- Locks eight crimped contacts into the pin carrier of a 600 V connector, sets the carrier's angle in its metal shell and shields the crimps from that shell.
- Datum: the shell's bulkhead face and the connector's axis. The carrier's rear face, 18.4 mm across, lies 2 mm in front. The metal bore round carrier and gap is 18.6 mm across.
- Bulkhead: 2 mm thick, with a D-shaped window, 15.4 mm across, flat 6.8 mm from the axis, at 0 degrees. All angles run anticlockwise, seen from the plug's side.
- Contacts: four with 2.6 mm bodies (one central, three at 5 mm radius: 210, 270, 330 degrees) and four with 1.8 mm bodies (5 mm radius: 36, 72, 108, 144 degrees). Each has a shoulder 0.3 mm high and 0.8 mm long against the carrier and ends 3 mm behind the datum. They should float a little to find the plug's sockets.
- Carrier: two peg holes of 1.8 mm at 5 mm radius, 6 and 174 degrees.
- The carrier's moulding gate leaves a stub at the rim of its rear face, at 90 degrees.
- Yearly need: 20,000.

The contacts go into the carrier from behind, so something must close that side once they are in. A flange 2 mm thick fills the gap to the bulkhead exactly and is trapped there. It is moulded in PA6-GF30 V0, since it separates live crimps from the metal shell.

Each hole clears its contact by 0.1 mm and has a recess 0.9 mm deep for the 0.8 mm shoulder. The contact can't leave but floats by 0.1 mm.

Left dry, the joint between flange and carrier would give only 1.7 mm between the recess of the central contact and those of its 2.6 mm neighbours, and 2.5 mm from these to the shell. That is too little for 600 V, so the two faces must be cemented together all over, with the recesses kept free of cement so that the contacts still float.

Behind the flange a D-shaped key, 15.2 mm across, passes through the window and fixes the angle. It is 5 mm long, so it covers the contacts' ends by 2 mm.

Two pegs of 1.6 mm, 2 mm long, align it with the carrier. They sit at 6 and 174 degrees, between the contacts. A flat on the flange, 7.7 mm from the axis, leaves room for the carrier's gate stub and for this part's own.

The part in build123d (millimetres):

```python
"""Contact retainer."""

import functools
import math
from build123d import *

SEAM = 0.3
DRAFT = 1
WINDOW_D = 15.4
WINDOW_FLAT = 6.8
BARREL_L = 23.5
BARREL_D = 21
BARREL_BORES = [(18.6, 6.4), (17.3, 9.5), (16.4, 11), (18.4, BARREL_L)]  # diameter, up to
INSERT_PLAY = 0.2
RETAINER_T, RETAINER_KEY_L, DOWEL_D, DOWEL_L, DOWEL_ANGLES = 2, 5, 1.6, 2, (6, 174)
RETAINER_FLAT = 7.7  # a flat on the retainer's flange leaves room for the stubs of its own gate and the carrier's
POWER_PIN = (2, 2.6)
SIGNAL_PIN = (1, 1.8)
CONTACT_R = 5
SHOULDER_H, SHOULDER_L, CONTACT_PLAY = 0.3, 0.8, 0.1  # the contacts float, so that they find the plug's sockets
POWER_ANGLES, SIGNAL_ANGLES = (210, 270, 330), (36, 72, 108, 144)
LOW = (Align.CENTER, Align.CENTER, Align.MIN)
SLOPE = math.tan(math.radians(DRAFT))


def polar(r, angle):
    return r * math.cos(math.radians(angle)), r * math.sin(math.radians(angle))


def shape(corners, plane=Plane.XY):
    """A polygon; a corner with a third number is rounded by that radius."""
    area = sum(a[0] * b[1] - a[1] * b[0] for a, b in zip(corners, corners[1:] + corners[:1]))
    with BuildSketch(plane) as sketch:
        Polygon(*[c[:2] for c in (corners if area > 0 else corners[::-1])], align=None)
        for x, y, *radius in corners:
            if radius:
                fillet(sketch.vertices().sort_by_distance((x, y, 0))[0], radius[0])
    return sketch.sketch


def both_sides(half):
    return [*half, *[(-x, *rest) for x, *rest in half[::-1]]]


def window(less, plane):
    """The D-shaped window in the shell's bulkhead, made smaller across by less to give the key."""
    with BuildSketch(plane) as sketch:
        Circle((WINDOW_D - less) / 2)
        with Locations((WINDOW_FLAT - less / 2, 0)):
            Rectangle(WINDOW_D, 2 * WINDOW_D, align=(Align.MIN, Align.CENTER), mode=Mode.SUBTRACT)
    return sketch.sketch


POWER_PLACES = [*[polar(CONTACT_R, a) for a in POWER_ANGLES], (0, 0)]  # U, V, W, earth
SIGNAL_PLACES = [polar(CONTACT_R, a) for a in SIGNAL_ANGLES]  # spare, encoder +, encoder -, spare
DOWEL_PLACES = [(*polar(CONTACT_R, a), RETAINER_T) for a in DOWEL_ANGLES]
INSERT_RIM = (BARREL_BORES[0][0] - INSERT_PLAY) / 2
CONTACT_SIZES = ((POWER_PLACES, POWER_PIN), (SIGNAL_PLACES, SIGNAL_PIN))


@functools.cache
def make_contact_retainer():
    """Lies behind the carrier and shuts the contacts' shoulders in; its key sits in the window of the shell and covers the crimps."""
    with BuildPart() as retainer:
        Cone(INSERT_RIM, INSERT_RIM - RETAINER_T * SLOPE, RETAINER_T, align=LOW)
        extrude(shape(both_sides([(INSERT_RIM, RETAINER_FLAT), (INSERT_RIM, BARREL_D)])), RETAINER_T, taper=-DRAFT, mode=Mode.SUBTRACT)
        extrude(window(INSERT_PLAY, Plane.XY), -RETAINER_KEY_L, taper=DRAFT)
        with Locations(DOWEL_PLACES):
            Cylinder(DOWEL_D / 2, DOWEL_L, align=LOW)
        chamfer(retainer.edges().group_by(Axis.Z)[-1], SEAM)
        for places, (_, d) in CONTACT_SIZES:
            with Locations([(x, y, RETAINER_T) for x, y in places]):
                CounterBoreHole((d + CONTACT_PLAY) / 2, (d + CONTACT_PLAY) / 2 + SHOULDER_H, SHOULDER_L + CONTACT_PLAY)
    return retainer.part


result = make_contact_retainer()
```
